- Closes the opening through which a robot's controller is serviced, and keeps a bottle bin from sliding.
- Datum: centre of the opening, on the enclosure's stainless top face.
- Opening: 274 × 228 mm, corner radius 6.
- A foam gasket 5.5 mm wide lies 0.5 mm outside its edge, squeezed to 2 mm.
- Threads for M4 countersunk screws lie below at (±148, ±105). Round each screw a spacer, 8 mm across and 2 mm thick, carries the plate.
- The bin stands over it on its own foot rim. The hollow inside the rim is 5.5 mm deep, 315 × 249 mm at the bottom and 312 × 246 mm at its roof.
- Load: 4 kg of bin and bottles pushing sideways in a hard stop, about 10 N.
- Wiped daily. 50 a year.

The bin's hollow sets the outline. At 311 × 245 mm the plate fills it with about 0.6 mm to spare on each side at its upper edge. It holds the bin in place without a catch, and the bin lifts straight off.

On its 2 mm gasket a 3 mm plate ends at 5 mm, so 0.5 mm remains under the bin's floor and the bin rests on its own rim. Thinner sheet would not do for the screws: an M4 countersink, sunk slightly below the face, takes 2.5 mm.

The plate overlaps the opening by 18.5 mm at the ends, where the screws are, and by 8.5 mm at the sides, which covers the gasket.

It is 304 stainless like the surface round it, laser-cut and countersunk, with no bends.

CAD program (CadQuery, mm):

```python
"""Service hatch. z = 0 is its underside, 2 mm above the enclosure's top face."""

import cadquery as cq

SCREW_SINK = 0.3
BIN_X = -48
BIN_L = 318
BIN_W = 256
HATCH_X = BIN_X + BIN_L / 2
HATCH = (BIN_L - 7, BIN_W - 11, 4)
HATCH_T = 3
BAR_XS = (BIN_X + 11, BIN_X + BIN_L - 11)
HATCH_SCREW_Y = 105
HATCH_SCREWS = [(x, s * HATCH_SCREW_Y) for x in BAR_XS for s in (-1, 1)]
METRIC = {2: (0.4, 2.4, 3.8, 1.5), 2.5: (0.45, 2.9, 4.5, 2), 3: (0.5, 3.4, 5.5, 2.5), 4: (0.7, 4.5, 7, 3), 5: (0.8, 5.5, 8.5, 4),
          6: (1, 6.6, 10, 5), 8: (1.25, 9, 13, 6), 10: (1.5, 11, 16, 8)}
SUNK_HEAD = 2.24  # ISO 10642

length, width, radius = HATCH

result = (
    cq.Workplane("XY")
    .box(length, width, HATCH_T, centered=(True, True, False))
    .edges("|Z")
    .fillet(radius)
    .faces(">Z")
    .workplane(origin=(0, 0, HATCH_T))
    .pushPoints([(x - HATCH_X, y) for x, y in HATCH_SCREWS])
    .cskHole(METRIC[4][1], SUNK_HEAD * 4 + 2 * SCREW_SINK, 90)
)
```
